A servo motor drives the planet gears of a robot's tool-axis reducer. This part links the two. 400 a year.

Measured from the end of the motor shaft:
- Into the shaft: a 22 mm bore, 31 mm deep, with a keyway for a 6 x 6 x 20 key and an M8 thread beyond it.
- Out from the shaft: three planet gears, module 1, 42 teeth, 20 degree pressure angle, spaced evenly on a 36 mm radius. Their teeth lie 13 to 23 mm from the shaft end.
- Reduction needed at this stage: 42 to 30.
- Torque: 6.4 N m rated, 19 N m peak, reversing. Speed: up to 4,000 rpm.
- It runs in oil and should last as long as the reducer.
- Beyond the gears, a 20 mm hole leaves room for a screw head.

Thirty teeth of module 1 give the ratio and the 36 mm centre distance. The part is turned, hobbed, case hardened and ground in 16MnCr5, which gives hard flanks over a tough core for constant reversing.

At 19 N m each of the three meshes carries 19 / 0.015 / 3 = 420 N. Over the 10 mm in mesh, with a form factor of 0.36, the tooth root sees 117 MPa.

The toothed part is 12 mm wide. Behind it the body drops to 27 mm, just under the 27.5 mm root circle, so the hob runs out freely. The body also forms the shoulder that seats on the shaft's end.

A 30 mm shank fills the motor's bore, and the key takes the torque. A 9 mm hole runs right through for an M8 screw, whose head pulls the pinion home.

CAD program (CadQuery, mm):

```python
"""Wrist pinion."""

import math
import cadquery as cq

LEAD_IN = 0.5
PLAY = 0.04
SCREW_CLEARANCE = 9  # M8
BACKLASH = 0.12
MODULE, TEETH, WIDTH, REACH = 1, 30, 12, 24
SHANK_D, SHANK_L, PINION_BODY_D = 22, 30, 27
KEY_W, KEY_L, KEY_DEPTH = 6, 20, 3.5  # DIN 6885 A


def polar(radius, angle):
    return radius * math.cos(math.radians(angle)), radius * math.sin(math.radians(angle))


def shaft_profile(start, steps, edge=LEAD_IN):
    """The outline of (diameter, up to z) steps from z = start, each standing corner chamfered."""
    points, sizes = [], [0, *[d for d, _ in steps], 0]
    for k, (d, end) in enumerate(steps):
        points += [(d - 2 * edge, start), (d, start + edge)] if d - sizes[k] > 2 * edge else [(d, start)]
        points += [(d, end - edge), (d - 2 * edge, end)] if d - sizes[k + 2] > 2 * edge else [(d, end)]
        start = end
    return points


def shaft(start, steps, bore):
    """A body of revolution about Z with a bore right through."""
    profile = [(bore, start), *shaft_profile(start, steps), (bore, steps[-1][1])]
    return (
        cq.Workplane("XZ")
        .polyline([(d / 2, z) for d, z in profile])
        .close()
        .revolve(360, (0, 0, 0), (0, 1, 0))
    )


def gear_outline(plane, module, teeth):
    """Involute spur teeth, 20 degrees, the first on +X."""
    pitch = module * teeth / 2
    base, root, tip = pitch * math.cos(math.radians(20)), pitch - 1.25 * module, pitch + module
    foot = max(base, root)

    def half_tooth(radius):
        roll = [math.acos(base / r) for r in (pitch, radius)]
        return math.degrees((math.pi * module / 2 - BACKLASH) / (2 * pitch) + math.tan(roll[0]) - roll[0] - math.tan(roll[1]) + roll[1])

    outline = plane.moveTo(*polar(root, -half_tooth(foot)))
    for k in range(teeth):
        middle = 360 * k / teeth
        if k:
            outline = outline.lineTo(*polar(root, middle - half_tooth(foot)))
        if foot > root:
            outline = outline.lineTo(*polar(foot, middle - half_tooth(foot)))
        outline = (
            outline
            .threePointArc(polar(pitch, middle - half_tooth(pitch)), polar(tip, middle - half_tooth(tip)))
            .threePointArc(polar(tip, middle), polar(tip, middle + half_tooth(tip)))
            .threePointArc(polar(pitch, middle + half_tooth(pitch)), polar(foot, middle + half_tooth(foot)))
        )
        if foot > root:
            outline = outline.lineTo(*polar(root, middle + half_tooth(foot)))
    return outline.close()


steps = [(MODULE * (TEETH + 2), WIDTH - REACH), (PINION_BODY_D, 0), (SHANK_D - PLAY / 2, SHANK_L)]
front = cq.Workplane("XY", origin=(0, 0, -REACH))
teeth = gear_outline(front, MODULE, TEETH).extrude(WIDTH)
tooth_gaps = front.circle(steps[0][0]).extrude(WIDTH).cut(teeth)
keyway = (
    cq.Workplane("YZ", origin=(SHANK_D / 2, 0, SHANK_L / 2))
    .slot2D(KEY_L, KEY_W, 90)
    .extrude(-KEY_DEPTH)
)

result = shaft(-REACH, steps, SCREW_CLEARANCE).cut(tooth_gaps).cut(keyway)
```
